I need the side wall of a belt guard on a mower's head, the part that goes round the drive's edge. A flat panel closes its front, and three tabs welded to its outside bolt it to the head; both are somebody else's job.

Datum: the head's flat end plate, and the upper of two shafts. The lower shaft is 366 mm away. Each carries a 133 mm pulley, and shaft bolts reach 105 mm out from the plate. A 100 mm idler between them comes within reach of the rear side: its edge gets up to 90 mm from the line through the shafts.

The front panel's inner face is 110 mm out. A 2 mm sheet lies on the plate, so start just off that. An M12 adjusting screw runs parallel to the plate, 18 mm out, and crosses the guard's rear side 148 mm down from the upper shaft, at 48 degrees to it.

Stones, wet chaff, hosing; 300 a year.

The idler sets the size. With its edge 90 mm off the centre line, I give the band an inside radius of 93 mm round both shafts and join the two arcs with straight sides. The pulleys then have 26 mm of air.

A single strip of 2 mm sheet, 107 mm wide and about 1.32 m long, is laser-cut and rolled to this shape. Its ends meet on the straight rear side, where the weld is easy. It starts 3 mm from the plate, 1 mm off the sheet there, and ends at the panel.

The screw needs a way through. At 48 degrees an M12 takes up some 18 mm of the side, so a notch 26 mm wide and 24 mm deep, open toward the plate, clears it and lets the guard lift straight off. DC01 rolls and welds well; the paint goes on afterwards.

The model, in OpenSCAD:

```openscad
/*
Rotor guard band.

The origin is on the upper shaft's axis, at the band's edge 3 mm out from the plate.
x runs to the lower shaft, y away from the plate, z toward the guard's rear side.
*/

$fn = 360;
eps = 0.01;

HEAD_Y = 415;
PLATE_T = 5;
PLATE_OUT = HEAD_Y + PLATE_T;
ROTOR_U = -387;
ROTOR_W = -72;
CROSS_U = -143;
CROSS_W = 201;
HEAD_IDLER = [-250, 28];
HEAD_SCREW_OUT = 18;
GUARD_T = 2;
SECOND_GUARD_YS = [PLATE_OUT + GUARD_T + 1, 530];
SECOND_GUARD_R = 95;
GUARD_NOTCH_W = 26;

function radial(radius, angle, centre = [0, 0]) =
    centre + radius * [cos(angle), sin(angle)];

// Where the line through a at angle_a meets the line through b at angle_b.
function meeting(a, angle_a, b, angle_b) =
    let (
        d = radial(1, angle_b),
        along = ((b[0] - a[0]) * d[1] - (b[1] - a[1]) * d[0]) / sin(angle_b - angle_a)
    )
    radial(along, angle_a, a);

DRIVE_ANGLE = atan2(ROTOR_W - CROSS_W, ROTOR_U - CROSS_U);
DRIVE_SPAN = norm([ROTOR_U - CROSS_U, ROTOR_W - CROSS_W]);

r = SECOND_GUARD_R;
beside = radial(r - GUARD_T / 2, DRIVE_ANGLE + 90, [CROSS_U, CROSS_W]);
screw = norm(meeting(beside, DRIVE_ANGLE, HEAD_IDLER, 0) - beside);
band_w = SECOND_GUARD_YS[1] - SECOND_GUARD_YS[0];

module slot(span, radius) {
    hull() {
        circle(r = radius);
        translate([span, 0]) circle(r = radius);
    }
}

module rounded_rectangle(size, radius) {
    offset(r = radius)
        square([size[0] - 2 * radius, size[1] - 2 * radius], center = true);
}

module band() {
    difference() {
        translate([0, band_w, 0])
            rotate([90, 0, 0])
                linear_extrude(height = band_w)
                    difference() {
                        slot(DRIVE_SPAN, r);
                        slot(DRIVE_SPAN, r - GUARD_T);
                        // the rolled strip's ends meet here
                        translate([DRIVE_SPAN / 2, r])
                            square([1, 4 * GUARD_T], center = true);
                    }

        // the idler's screw passes here
        translate([screw, 0, r - GUARD_T - eps])
            linear_extrude(height = GUARD_T + 2 * eps)
                rounded_rectangle([GUARD_NOTCH_W, 2 * (HEAD_SCREW_OUT + 6)], 4);
    }
}

band();
```
